A slipping clutch protects a small robot leg when a sleeper pushes it. The hub joins the servo to the clutch. Heights are from the servo's collar face.

- Servo output: 25-tooth spline, 5.9 mm over the tips and 5.4 at the roots, ending at 3.8 mm, with an M3 thread in its end. The screw's head is 5.5 mm across.
- The driven cheek, with a 10.2 mm bore, lies from 3.9 to 5.9 mm. A friction ring 1 mm thick, 10.2 x 21 mm, lies on each side of it.
- Above follow a 1 mm plate that must turn with the hub (its bore has flats 8.7 mm apart), a disc spring 0.7 mm high when pressed, and an M10 x 0.75 nut 5 mm high.
- A fixed lid surrounds the hub up to 3.4 mm with a 22.4 mm hole. A cap leaves room up to 14.7 mm.
- Slip torque is 1.5 N m, clamping force 250 N.
- Ten a year.

The hub must carry 1.5 N m from a very small spline. At 2.8 mm mean radius that is 530 N, shared by 25 teeth 0.25 mm high and 2.5 mm long: about 34 MPa, which brass bears easily. C360 also turns cleanly and takes a fine thread. The spline is cut with a rotary broach and the flats are milled, both after turning. A spline that ran right up to the web would be 3.3 mm long and bear only 26 MPa, but it would leave the broach no run-out and its chips no room. So the bore has a groove 6.2 mm across and 0.8 mm long just under the web, which the broach runs out into.

The flange is 21 mm across, to back the whole friction ring, and clears the lid's hole by 0.7 mm all round. Its top is at 2.9 mm, one ring's thickness below the cheek, and its underside clears the servo by 0.5 mm.

The 10 mm stem stays round through the cheek, which it centres. From 0.5 mm below the keyed plate it has two flats 8.5 mm apart. It ends at 14.4 mm, just above the nut.

Inside, a 2 mm web over the spline's end takes the M3 screw, and a 6 mm bore above it admits the head. That leaves 1.25 mm of wall at the flats.

The model, in build123d:

```python
"""Clutch hub. Flange and threaded stem on the 25T servo spline; the flats key the pressure plate.

z = 0 is the underside of the servo's ears, 11.6 below its collar face.
"""

import math
from build123d import *

LEFT, RIGHT = -1, 1
FLOOR = (Align.CENTER, Align.CENTER, Align.MIN)
SPLINE_D, SPLINE_ROOT, SPLINE_TEETH, SPLINE_TOP = 5.9, 5.4, 25, 15.4  # 25T servo spline
SHEET = 2
YOKE_GAP, YOKE_MIDDLE = 48, -8.5
CLUTCH_CHEEK_Z = YOKE_MIDDLE + YOKE_GAP / 2
STEM_D, STEM_PITCH, STEM_FLATS, STEM_TOP = 10, 0.75, 8.5, 26
HUB_D, HUB_Z, HUB_WEB, HUB_BORE = 21, 12.1, 2, 6
LINING_T = 1
CLEAR = 3.4
LEAD_IN = 0.3
SPLINE_PLAY = 0.06
RELIEF_D, RELIEF_L = 6.2, 0.8  # groove under the web, for the broach's run-out and chips


def turned(*profile):
    """A round piece from its (radius, z) corners."""
    with BuildPart(mode=Mode.PRIVATE) as piece:
        with BuildSketch(Plane.XZ):
            Polygon(*profile, align=None)
        revolve(axis=Axis.Z)
    return piece.part


def polar(r, angle):
    return r * math.cos(math.radians(angle)), r * math.sin(math.radians(angle))


def spline(play=0):
    """The corners of the 25T servo spline."""
    return [polar(((SPLINE_ROOT if k % 2 else SPLINE_D) + play) / 2, 180 * k / SPLINE_TEETH) for k in range(2 * SPLINE_TEETH)]


HUB_TOP = CLUTCH_CHEEK_Z - LINING_T
PRESSURE_Z = CLUTCH_CHEEK_Z + SHEET + LINING_T
FLATS_Z = PRESSURE_Z - LINING_T / 2

with BuildPart() as hub:
    add(turned((SPLINE_ROOT / 2, HUB_Z), (HUB_D / 2 - LEAD_IN, HUB_Z), (HUB_D / 2, HUB_Z + LEAD_IN), (HUB_D / 2, HUB_TOP), (STEM_D / 2, HUB_TOP),
               (STEM_D / 2, STEM_TOP - STEM_PITCH), (STEM_D / 2 - STEM_PITCH, STEM_TOP), (HUB_BORE / 2, STEM_TOP), (HUB_BORE / 2, SPLINE_TOP + HUB_WEB),
               (CLEAR / 2, SPLINE_TOP + HUB_WEB), (CLEAR / 2, SPLINE_TOP), (RELIEF_D / 2, SPLINE_TOP),
               (RELIEF_D / 2, SPLINE_TOP - RELIEF_L), (SPLINE_ROOT / 2, SPLINE_TOP - RELIEF_L)))
    with BuildSketch(Plane.XY.offset(HUB_Z)):
        Polygon(*spline(SPLINE_PLAY), align=None)
    extrude(amount=SPLINE_TOP - RELIEF_L / 2 - HUB_Z, mode=Mode.SUBTRACT)  # the broach stops within the groove
    with Locations(*[(0, side * (STEM_FLATS + STEM_D) / 2, FLATS_Z) for side in (LEFT, RIGHT)]):
        Box(STEM_D, STEM_D, STEM_TOP, align=FLOOR, mode=Mode.SUBTRACT)

result = hub.part
```
